- Needed: a part that keeps four M3 lock nuts from turning while their screws are driven from below, where no spanner can reach the nuts.
- It lies on the flat MDF base of a model excavator's cab, centred on the slew axis.
- Screws: at the corners of an oblong, 21.4 mm lengthwise by 18.0 mm crosswise, centred on the axis.
- Nuts: 5.5 mm across flats, with a hexagon 2.4 mm high and 4 mm high overall.
- Three water hoses of 6 mm pass through an 18 mm bore in the base, on the axis.
- Room: 27 mm radius round the axis and 22 mm of height.
- Indoors. 500 a year.

Four hexagonal pockets do the work of a spanner. They are 5.7 mm across flats, so a nut drops in with 0.2 mm to spare and can't turn. A 3 mm sheet is deeper than the 2.4 mm hexagon, so the flats are held over their full height. The pockets are open on top, and a screw started from below would push a loose nut up and out. So each nut is glued in by its flats, with no glue on the thread.

The middle opening repeats the base's 18 mm bore, so the hoses meet no step. It leaves about 2 mm of material between bore and pockets. The outside is a plain 44 mm circle, which leaves more than 4 mm outside the pockets, gives a broad face for glue and stays well inside the room.

MDF glues directly to the MDF base. The laser cuts the sharp corners that the hexagons need, which a router would leave round.

The part in FreeCAD (millimetres):

```python
"""Nut plate. Holds the hub's nuts on the cab's base, so that the screws are worked from below"""

from math import cos, radians, sin

import FreeCAD as App
import Part
from FreeCAD import Vector

T = 3                       # MDF sheet, to be set to each batch's thickness
SLIP = 0.2                  # a hole or slot that takes a loose piece is so much wider
HUB_BORE = 18
HUB_PCD, HUB_ANGLES, NUT_PLATE_D = 28, (40, 140, 220, 320), 44      # an oblong, its long side along x, the cab's length
NUT = {3: (5.5, 2.4, 4), 4: (7, 3.2, 5)}    # ISO 10511: across flats, hexagon, height


def turned(point, angle, origin=(0, 0)):
    """The point, turned anticlockwise and then moved to origin."""
    c, s = cos(radians(angle)), sin(radians(angle))
    return origin[0] + point[0] * c - point[1] * s, origin[1] + point[0] * s + point[1] * c


def hexagon(point, across_flats):
    """A hexagonal prism through the sheet, with a corner towards +x."""
    corner = (across_flats / 2 / cos(radians(30)), 0)
    points = [Vector(*turned(corner, 60 * i, point), 0) for i in range(6)]
    return Part.Face(Part.makePolygon(points + points[:1])).extrude(Vector(0, 0, T))


HUB_POINTS = [turned((HUB_PCD / 2, 0), angle) for angle in HUB_ANGLES]

plate = Part.makeCylinder(NUT_PLATE_D / 2, T)
plate = plate.cut(Part.makeCylinder(HUB_BORE / 2, T))
for point in HUB_POINTS:
    plate = plate.cut(hexagon(point, NUT[3][0] + SLIP))

result = plate
Part.show(result)
```
